The battery drawer of our drone slides out over a floor of 1.5 mm aluminium sheet. A hand hole 84 mm wide is cut into that floor's front edge, so it sags when the drawer is drawn. It needs a stiffener underneath.

From the middle of the box, the stiffener's line lies 100 mm toward the front. It can hang from the box's side flanges, which have M4 clearance holes 137 mm to each side and end at 144 mm. On the same line, 68.75 mm to each side, two M4 screws with flat heads, 8 mm long, come down through the floor. They stop the drawer, and need a thread that lasts.

The loaded drawer presses with about 160 N at rest, and with 500 N in flight when all six rotors give their full thrust. Only 300 are needed a year.

A straight beam with four threads is all that is asked. At 300 a year I saw it from 6061-T6 flat bar, 15 x 8 mm, and drill and tap it in a jig.

At rest, the worst case is the whole 160 N at mid-span between the outer screws, 274 mm apart: 160 x 274 / 4 = 11 N m. With the bar lying flat, its section modulus is 15 x 8² / 6 = 160 mm³, so the stress is 69 MPa, well under the alloy's yield. It would sag about 1.6 mm; in use the drawer spreads its weight, and the sag is less. At full thrust the same sums with 500 N give 34 N m, 214 MPa and a sag of about 4.9 mm. The bar still holds, but with little to spare under a yield of at least 240 MPa.

The 8 mm height also gives each M4 screw at least 6.5 mm of thread, cut straight through, so the thin sheet needs no nuts. The bar is 288 mm long and ends level with the flanges. Its threads are masked when it is anodised.

CAD program (FreeCAD, mm):

```python
"""Box sill. The origin is the middle of its top face, 100 mm in front of the box's middle; the front is toward -y."""

import FreeCAD as App
import Part
from FreeCAD import Vector

CASE_W = 256
CASE_FLANGE = 16
CASE_SCREW_X = 137
SILL = (15, 8)  # a bar under the floor's front, screwed to the box's side flanges at both ends
CATCH_X = 68.75
SIDES = (-1, 1)
SILL_SCREWS, CATCH_SCREWS = ([s * x for s in SIDES] for x in (CASE_SCREW_X, CATCH_X))

length = CASE_W + 2 * CASE_FLANGE
width, height = SILL
sill = Part.makeBox(length, width, height, Vector(-length / 2, -width / 2, -height))
holes = [Part.makeCylinder(4 / 2, height + 2, Vector(x, 0, -height - 1)) for x in SILL_SCREWS + CATCH_SCREWS]
sill = sill.cut(holes)

result = sill
Part.show(result)
```
